A steel sealing strip, 106 mm wide and 0.1 mm thick, closes the top of a clean-room axis and must ride up over its moving table; at each end of the table a guide lifts it, sliding under it at up to 2 m/s without grease. The guide sits in a flat recess 62.4 mm wide, from 47.8 mm off the table's middle to the table's end at 70, with M3 threads at 56, 16 mm either side of the middle line. The strip has to cross level 9.4 mm above the recess's floor and then bend down toward 30 degrees, and it flexes here some 8 million times a year. Nothing stands in the way for 10 mm beyond the table's end, and at two a machine we need 800 yearly.

Acetal slides dry on steel with little wear, and 800 a year in a shape with curved ribs suits a small mould.

Only two ribs touch the strip, 25 mm either side of the middle and about 3 mm wide. They are level up to 57 mm from the table's middle, then curve down on a 48 mm radius to 77.5 mm, 7.5 mm past the table's end. That radius keeps the strip alive: 193,000 × 0.1 / 96 is about 200 MPa, low for hard stainless spring steel. The ribs taper by 1 degree, so that they leave the mould.

They stand on a plate 30 x 62 mm and 2.5 mm thick, with 4.5 mm corners and 0.2 mm of play in the recess. Two 3.4 mm holes take the M3 screws, between the ribs and well below the strip. The shape is the same from left and right, so one mould serves both ends.

CAD program (CadQuery, mm):

```python
"""Strip guide. Two narrow ribs lift the strip; drawn in place at one end of the table: x = 0 is the table's middle, and the recess's floor lies at z = 82."""

import math
import cadquery as cq

CLEARANCE = {3: 3.4, 4: 4.5, 5: 5.5}

BODY_H = 78
HUMP_FLAT, HUMP_R, HUMP_ANGLE, HUMP_STRAIGHT = 57, 48, 30, 1  # the strip's way over the table
HUMP_H = 2 * HUMP_R * (1 - math.cos(math.radians(HUMP_ANGLE))) + HUMP_STRAIGHT * math.sin(math.radians(HUMP_ANGLE))
GUIDE_FROM, GUIDE_TO, GUIDE_Y, GUIDE_Z, GUIDE_T, GUIDE_R = 48, 78, 31, 82, 2.5, 4.5
GUIDE_RIB_Y = 25
GUIDE_RIB_T = 3
GUIDE_SCREW_X, GUIDE_SCREW_Y = 56, 16

crown = BODY_H + HUMP_H
nose = crown - HUMP_R + math.sqrt(HUMP_R ** 2 - (GUIDE_TO - HUMP_FLAT) ** 2)
middle = (GUIDE_FROM + GUIDE_TO) / 2
half_angle = math.asin((GUIDE_TO - HUMP_FLAT) / HUMP_R) / 2

guide = (
    cq.Workplane("XY", origin=(middle, 0, GUIDE_Z))
    .rect(GUIDE_TO - GUIDE_FROM, 2 * GUIDE_Y)
    .extrude(GUIDE_T)
    .edges("|Z")
    .fillet(GUIDE_R)
    .faces(">Z")
    .workplane(origin=(GUIDE_SCREW_X, 0, GUIDE_Z + GUIDE_T))
    .pushPoints([(0, -GUIDE_SCREW_Y), (0, GUIDE_SCREW_Y)])
    .hole(CLEARANCE[3])
)

profile = (
    cq.Workplane("XZ")
    .moveTo(GUIDE_TO, nose)
    .lineTo(GUIDE_TO, GUIDE_Z)
    .lineTo(GUIDE_FROM, GUIDE_Z)
    .lineTo(GUIDE_FROM, crown - 1)
    .lineTo(GUIDE_FROM + 4, crown)
    .lineTo(HUMP_FLAT, crown)
    .threePointArc(
        (HUMP_FLAT + HUMP_R * math.sin(half_angle), crown - HUMP_R + HUMP_R * math.cos(half_angle)),
        (GUIDE_TO, nose),
    )
    .close()
    .extrude(GUIDE_RIB_T, both=True)
)
rib = (
    cq.Workplane("XY", origin=(middle, 0, GUIDE_Z + GUIDE_T))
    .rect(GUIDE_TO - GUIDE_FROM - 1, GUIDE_RIB_T)
    .extrude(HUMP_H, taper=1)
    .intersect(profile)
)

for y in (-GUIDE_RIB_Y, GUIDE_RIB_Y):
    guide = guide.union(rib.translate((0, y, 0)))

result = guide
```
